In a desktop robot arm this piece hangs on the wrist joint and holds the servo that rolls the hand. From the wrist axis, x runs along the hand and y along the axis. On the −y side a 3 mm pin with a slotted end stands 6.4 mm out of the wrist servo's back, which is at y −17.75; it needs a bearing, 3 x 10 x 4 mm. The forearm's end sweeps 20.9 mm round the axis, out to y ±19.5; on the −y side it has a 16.5 mm bore round the pin. The roll servo's shaft lies on the x axis. Its flanges are at x 30 and 56, 35.6 mm wide, its caps stand 4.75 mm beyond them, and its body runs from z −11.5 to 39.1, with M2.5 threads in both flanges at y ±15, z −4.2 and 12.8. At y 21 a separate strap closes the other side. The hand loads the wrist with 0.23 N m. Light weight counts; 20 a year, for dry rooms.

The roll servo slides in from above between two cross plates, so no second half has to close round it. The slot has 0.25 mm of play and a 1 mm lead-in. Only the front plate is screwed to the servo; screwing both would pull the plates together across that play.

- The back plate starts at x 23.5, 2.6 mm clear of the forearm's sweep. It is 6.25 mm thick, with a pocket for the rear cap. The front plate is 5 mm and open for the front cap.
- One strap at −y, 5.5 mm thick and 17 mm wide, runs from the wrist to the front plate. Its 25 mm round end holds the bearing, in a 15 mm boss that brings it within 0.5 mm of the servo's back.
- At y 21 each plate has a pilot hole for a 2.2 mm tapping screw, to take the other strap.

It is a light PLA print with the strap on the bed. It needs supports: the plates overhang the strap by 16 mm, and the front plate's far leg hangs over the cap's opening. The bearing's seat is milled afterwards.

CAD program (build123d, mm):

```python
"""Wrist fork."""

from build123d import *

SERVO_NOSE = 11.5
SERVO_FLANGE = 13
SERVO_FACE = 17.75
SERVO_CAP_W = 24
SERVO_CAP_END = 32.5
SERVO_ROWS, SERVO_ACROSS = (-4.2, 12.8, 29.8), 30
ROW_HOLES = [[(x, s * SERVO_ACROSS / 2) for s in (-1, 1)] for x in SERVO_ROWS]
ROLL_SCREWED = ROW_HOLES[0] + ROW_HOLES[1]
SERVO_PLAY = 0.25
SERVO_POCKET = SERVO_FACE + SERVO_PLAY  # the floor of the caps' pockets, and the seat of the flange screws
HORN_FACE = 21
LEAD_IN = 0.4
M25_HOLE = 2.8
M25_HEAD = 5.2
M3_HOLE = 3.4
IDLER = (3, 10, 4)
IDLER_GAP, IDLER_BOSS, KEY_HOLE = 0.5, 15, 3.2
SEAT_PRESS = 0.03  # interference of the seats; shoulders keep the bearings when the plastic creeps
IDLER_SEAT = IDLER[1] - SEAT_PRESS
PLATE_T = 6.5
PLATE_END = 16
PLATE_R = 12
PLATE_OUT = SERVO_FLANGE + PLATE_T
STRAP_T, STRAP_R = 5.5, 12.5
STRAP_OUT = HORN_FACE + STRAP_T
ROLL_X, FORK_PLATE_T, FORK_TOP, FORK_HALF, FORK_LEAD_IN = 43, 5, 24.5, 8.5, 1
FORK_BACK, FORK_END = ROLL_X - PLATE_OUT, ROLL_X + SERVO_FLANGE + FORK_PLATE_T
FORK_SCREWS = [(ROLL_X + x, 4.3) for x in (-SERVO_FLANGE - 3, SERVO_FLANGE + 2.5)]
UP = (Align.CENTER, Align.CENTER, Align.MIN)
DOWN = (Align.CENTER, Align.CENTER, Align.MAX)


def frame(origin, x_dir, z_dir):
    return Plane(origin, x_dir=x_dir, z_dir=z_dir).location


FLIP = Rot(180, 0, 0)
TO_FAR, TO_NEAR = Rot(-90, 0, 0), Rot(90, 0, 0)
ROLL_SEAT = frame((ROLL_X, 0, 0), (0, 0, 1), (1, 0, 0))


def turned(*outline):
    """A solid of revolution about z from (radius, z) corners."""
    with BuildPart() as body:
        with BuildSketch(Plane.XZ):
            Polygon(*outline, align=None)
        revolve(axis=Axis.Z)
    return body.part


def counterbore(hole, head, start, seat, top):
    """A screw's room along z: its clearance hole from start, its head's from seat to top."""
    return turned((0, start), (hole / 2, start), (hole / 2, seat), (head / 2, seat), (head / 2, top), (0, top))


def cap_outline():
    """The room for a servo's cap, on its flange."""
    with BuildSketch(Plane.XY.offset(SERVO_FLANGE)) as outline:
        with Locations(((SERVO_CAP_END - SERVO_NOSE) / 2, 0)):
            RectangleRounded(SERVO_CAP_END + SERVO_NOSE + 2 * SERVO_PLAY, SERVO_CAP_W + 2 * SERVO_PLAY, 3)
    return outline.sketch


def servo_seat(bore, screwed, spare=(), top=PLATE_OUT):
    """What a plate on a servo's flange loses: a pocket for the cap, a bore at the axis, and the screws' holes."""
    with BuildPart() as seat:
        extrude(cap_outline(), amount=SERVO_POCKET - SERVO_FLANGE)
        with Locations((0, 0, SERVO_FLANGE)):
            Cylinder(bore / 2, top - SERVO_FLANGE, align=UP)
        for place in screwed:
            with Locations(place):
                add(counterbore(M25_HOLE, M25_HEAD, SERVO_FLANGE, SERVO_POCKET, top))
        for x, y in spare:
            with Locations((x, y, SERVO_FLANGE)):
                Cylinder(M3_HOLE / 2, top - SERVO_FLANGE, align=UP)
    return seat.part


def idler_boss():
    return turned((0, SERVO_FACE + IDLER_GAP), (IDLER_BOSS / 2 - LEAD_IN, SERVO_FACE + IDLER_GAP), (IDLER_BOSS / 2, SERVO_FACE + IDLER_GAP + LEAD_IN), (IDLER_BOSS / 2, HORN_FACE), (0, HORN_FACE))


def idler_seat():
    """The 623 bearing's seat with its shoulder, room for the pin's end, and the screwdriver's hole."""
    mouth, r = SERVO_FACE + IDLER_GAP, IDLER_SEAT / 2
    shoulder = mouth + IDLER[2]
    return turned((0, mouth), (r + LEAD_IN, mouth), (r, mouth + LEAD_IN), (r, shoulder), (r - 1, shoulder), (r - 1, shoulder + 2.2), (KEY_HOLE / 2, shoulder + 2.2), (KEY_HOLE / 2, STRAP_OUT), (0, STRAP_OUT))


def fork_strap(side, end):
    with BuildPart() as strap:
        with BuildSketch(Plane.XZ.offset(-side * HORN_FACE)) as outline:
            Circle(STRAP_R)
            Rectangle(end, 2 * FORK_HALF, align=(Align.MIN, Align.CENTER))
            fillet([v for v in outline.vertices() if 1 < v.X < STRAP_R], 6)
        extrude(amount=-side * STRAP_T)
    return strap.part


def fork_plate(start, end):
    """A cross plate on one of the roll servo's flanges."""
    with BuildPart() as plate:
        with BuildSketch(Plane.YZ.offset(start)) as outline:
            Polygon((-HORN_FACE, -PLATE_END), (HORN_FACE, -PLATE_END), (HORN_FACE, FORK_TOP), (-HORN_FACE, FORK_TOP), align=None)
            fillet(outline.vertices().group_by(Axis.Y)[0], PLATE_R)
            Rectangle(2 * HORN_FACE, 2 * FORK_HALF)
        extrude(amount=end - start)
    return plate.part


back, front, mouth = ROLL_X - SERVO_FLANGE - SERVO_PLAY, ROLL_X + SERVO_FLANGE, FORK_TOP - FORK_LEAD_IN
with BuildPart() as fork:
    add(fork_strap(-1, FORK_END))
    fillet(fork.edges().filter_by(Axis.Z).group_by(Axis.X)[-1].sort_by(Axis.Y)[0], 4.5)
    add(fork_plate(FORK_BACK, back))
    add(fork_plate(front, FORK_END))
    with Locations(TO_NEAR):
        add(idler_boss())
        add(idler_seat(), mode=Mode.SUBTRACT)
    with Locations(ROLL_SEAT * FLIP * Pos(0, 0, SERVO_PLAY)):
        add(servo_seat(IDLER[1], (), ROLL_SCREWED), mode=Mode.SUBTRACT)
    extrude(ROLL_SEAT * cap_outline(), amount=FORK_PLATE_T, mode=Mode.SUBTRACT)
    with Locations(*[ROLL_SEAT * Pos(x, y, SERVO_FLANGE) for x, y in ROLL_SCREWED]):
        Cylinder(M25_HOLE / 2, FORK_PLATE_T, align=UP, mode=Mode.SUBTRACT)
    with BuildSketch(Plane.XZ):  # lead-in for the servo's flanges
        Polygon((back, mouth), (front, mouth), (front + FORK_LEAD_IN, FORK_TOP), (back - FORK_LEAD_IN, FORK_TOP), align=None)
    extrude(amount=HORN_FACE, both=True, mode=Mode.SUBTRACT)
    with BuildSketch(Plane.YZ.offset(ROLL_X - SERVO_POCKET - SERVO_PLAY)):  # and for its caps
        cap = SERVO_CAP_W / 2 + SERVO_PLAY
        Polygon((-cap, mouth), (cap, mouth), (cap + FORK_LEAD_IN, FORK_TOP), (-cap - FORK_LEAD_IN, FORK_TOP), align=None)
    extrude(amount=2 * PLATE_OUT, mode=Mode.SUBTRACT)
    with Locations(*[Pos(x, HORN_FACE, z) * TO_FAR for x, z in FORK_SCREWS]):  # pilots for 2.2 tapping screws
        Cylinder(0.9, 7.2, align=DOWN, mode=Mode.SUBTRACT)

result = fork.part
```
